The three wrist joints of a robot arm each need an output flange, so we want 300 a year. It turns with the next link and carries 28 N m peak torque and about 5 N m of tilting.

Heights run along the joint's axis from the housing's front face, inward positive.
- The next link has a socket 48 across and 9.5 deep, from -0.5 to -10. It has a ledge at the bottom, 44 inside, and six M3 radial screws at mid depth that reach 5.8 past its bore.
- A fixed ring with a 30.5 bore, from 0 to 3.5, must be sealed against grease.
- The bearing's inner ring, 25 x 8, sits from 4 to 12.
- A hub ring lands at 9. Six M4 screws on a 17 circle come through it and reach 5.5 further.
- A tube, 10.96 across, enters from behind to 6. Wires leave it and need room to turn toward the link.

Torque and tilting pass through a neck only 25 mm across and full of screw holes, so I turn the flange from C45 steel.

The spigot is 47.96 across and fills the socket down to its ledge. Six M3 threads take the radial screws. A recess 35 wide and 8 deep in its face gives the wires room to turn. It leaves a wall 6.5 thick at the radial screws, so their tips end 0.7 inside it. With a recess 38 wide the wall would be only 5 thick, and the tips would stand 0.8 out into the recess and could chafe the wires.

Behind it a 30.2 mm journal runs inside the fixed ring. Its groove, 28 across at the bottom, squeezes a 1.5 mm O-ring into a 1.25 mm gap.

The bearing seat is 24.99, with a shoulder that takes the inner ring's face. It ends at 9, short of the bearing, so the hub ring can clamp the rest. The M4 threads are blind, with 3 mm of steel left before the recess. In the 11 mm bored seat, less its six holes, 28 N m gives about 11 MPa in shear. The web between the recess and the spigot's shoulder is stressed more, as it is only 1.5 thick: 13 MPa in shear where it meets the journal, and about 22 MPa in bending from 5 N m of tilting. C45 yields at about 300 MPa, so it holds.

The model, in CadQuery:

```python
"""Small output flange. The housing's front face, the brief's zero, lies at z = -38; +z runs inward."""

import cadquery as cq

PITCH = {3: 0.5, 4: 0.7}  # ISO metric coarse
LEAD = 0.4  # lead-in chamfer
SLIP = 0.04
GAP = 0.5  # between a housing and the neck that turns against it
BAND_T = 1.5
NECK_WALL = 4.5
NECK_TAP = 7
RECESS = 8
HUB_PILOT = 3

d = 60  # outside
front = 38  # from the branch's axis to the output end
band = 10
neck_screw = (3, 6)  # thread, count
recess_d = 35  # in the output flange's spigot, where the harness turns
roller = (25, 41, 8)  # crossed roller bearing: bore, outside, width
ring_t = 4  # bearing ring
o_ring = 28
hub_t = 1.5
boss = (23, 11, 2, 17, 4, 14, 6)  # output boss: outside, bore, thickness, screw circle, thread, screw length, screws
tube_flange = 2

neck_l = band - GAP
neck_bore = d - 2 * BAND_T - 2 * NECK_WALL
z_spigot = -front - band
z_roller = -front + ring_t
z_hub = z_roller + roller[2] - HUB_PILOT  # end of the output flange
z_boss = z_roller + roller[2] + hub_t

spigot, journal, hub = neck_bore - SLIP, o_ring + 2.2, roller[0] - 0.01
groove = -front + (ring_t - 0.5) / 2
floor, m = z_spigot + RECESS, boss[4]

flange = (
    cq.Workplane("XZ")
    .polyline([
        (recess_d / 2, z_spigot),
        (spigot / 2, z_spigot),
        (spigot / 2, -front - GAP),
        (journal / 2, -front - GAP),
        (journal / 2, groove - 1),
        (o_ring / 2, groove - 1),
        (o_ring / 2, groove + 1),
        (journal / 2, groove + 1),
        (journal / 2, z_roller - 0.2),
        (journal / 2 - 0.2, z_roller),
        (hub / 2, z_roller),
        (hub / 2, z_hub),
        (boss[1] / 2, z_hub),
        (boss[1] / 2, floor + 1),
        (boss[1] / 2 + 1, floor),
        (recess_d / 2, floor),
    ])
    .close()
    .revolve(360, (0, 0), (0, 1))
    .faces("<Z or >Z")
    .edges()
    .chamfer(LEAD)
)

# blind taps for the boss's screws: thread, then core hole
tap = boss[5] - (z_boss + boss[2] + tube_flange - z_hub) + 1.5 * PITCH[m]
for hole_d, depth in ((m, tap), (m - PITCH[m], tap + 2 * PITCH[m])):
    flange = (
        flange.copyWorkplane(cq.Workplane("XY", origin=(0, 0, z_hub)))
        .polarArray(boss[3] / 2, 0, 360, boss[6])
        .hole(hole_d, depth)
    )

# the neck's radial screws, open to the recess
neck_hole = (
    cq.Workplane("YZ", origin=(spigot / 2, 0, z_spigot + neck_l / 2))
    .circle(neck_screw[0] / 2)
    .extrude(-NECK_TAP)
)
for k in range(neck_screw[1]):
    flange = flange.cut(neck_hole.rotate((0, 0, 0), (0, 0, 1), 360 * (k + 0.5) / neck_screw[1]))

result = flange
```
